A twenty-layer film blanket, 0.5 mm thick, is taped to a flat panel beside a satellite's instrument bay. One edge of it lies open, where the layers can part and catch on hands. Design the piece that binds it.

- Datum: 2.5 mm below the middle of the panel's foot, x to the right, y up.
- The open edge runs up at x = 48 from y = 2.5, turns left through an 80 mm radius and goes on along y = 292.7.
- Bind the upright edge and the whole curve.
- Lie on the blanket without reaching past its edge.
- Stay clear of a cable hole, 10 mm across, at (-70, 85).
- Vacuum and sun. Two a year.

The edge is flat but curved, and a straight tape would pucker round the 80 mm corner. So I cut the hem to shape from 0.5 mm polyimide sheet, like the blanket's amber outer layer, which stands the sun and expands nearly alike. Polyester film is cheaper, but it turns brittle in unfiltered sunlight, and the hem lies outermost.

It is one L-shaped piece, 14 mm wide and 0.5 mm thick. The outer line follows the blanket's edge exactly, and the inner corner has a radius of 66 mm, which keeps the width constant round the bend. It starts at the blanket's foot and ends 14 mm past the curve, at x = -46, so the end of the strip lies on a straight run and not on the bend.

Tape alone holds only the top layer, and the layers under it can still part at the cut edge. So the hem has a row of 34 holes, 1 mm across, 5 mm in from its outer line and 10 mm apart, which the laser cuts with the outline. The hem is taped in place and then sewn through all twenty layers with glass thread, before the blanket is taped to the panel. The thread goes there and back through the same holes, so that it lies along both faces and holds the lowest layer too. Outside it only 5 mm of edge is left, which the hem, far stiffer than the film, holds down.

The model, in CadQuery:

```python
"""Blanket hem. Binds the corner blanket's free edge."""

import math
import cadquery as cq


def sin(angle):
    return math.sin(math.radians(angle))


def cos(angle):
    return math.cos(math.radians(angle))


Z_DECK, Z_HAT, Z_TOP = 200, 500, 1580  # top of the base deck, foot of the solar panels, top deck
R_BASE, R_TOP = 655, 555  # over the corners
FACET_ANGLE = 28.5
BLANKET_T, HEM_W = 0.5, 14  # the hem is a single sheet of polyimide, as thick as the blanket that it lies on; and its width
SKIRT_FOOT = 2.5

lean = math.degrees(math.atan((R_BASE - R_TOP) * cos(FACET_ANGLE / 2) / (Z_TOP - Z_DECK)))
skirt_top = (Z_HAT - Z_DECK) / cos(lean)

BAY_EDGE, BAY_R, BAY_HEAD = 48, 80, 8  # the blanket's edge on facet 1
STITCH_D, STITCH_IN, STITCH_PITCH = 1, 5, 10  # holes for the thread: their size, how far they lie inside the outer line, and their pitch

top, end = skirt_top - BAY_HEAD, BAY_EDGE - BAY_R - HEM_W
rise, stitch_r = top - BAY_R - SKIRT_FOOT, BAY_R - STITCH_IN
past_curve = rise + stitch_r * math.pi / 2  # the thread's way from the foot to the end of the curve


def stitch(way):
    """The hole that lies so far along the thread's way from the foot."""
    angle = min(max(math.degrees((way - rise) / stitch_r), 0), 90)
    return (
        BAY_EDGE - BAY_R + stitch_r * cos(angle) - max(way - past_curve, 0),
        SKIRT_FOOT + min(way, rise) + stitch_r * sin(angle),
    )


result = (
    cq.Workplane("XY")
    .moveTo(BAY_EDGE, SKIRT_FOOT)
    .lineTo(BAY_EDGE, top - BAY_R)
    .tangentArcPoint((BAY_EDGE - BAY_R, top), relative=False)
    .lineTo(end, top)
    .lineTo(end, top - HEM_W)
    .lineTo(BAY_EDGE - BAY_R, top - HEM_W)
    .tangentArcPoint((BAY_EDGE - HEM_W, top - BAY_R), relative=False)
    .lineTo(BAY_EDGE - HEM_W, SKIRT_FOOT)
    .close()
    .extrude(BLANKET_T)
    .cut(
        cq.Workplane("XY")
        .pushPoints([stitch(way) for way in range(STITCH_IN, int(past_curve + HEM_W), STITCH_PITCH)])
        .circle(STITCH_D / 2)
        .extrude(3 * BLANKET_T, both=True)
    )
)
```
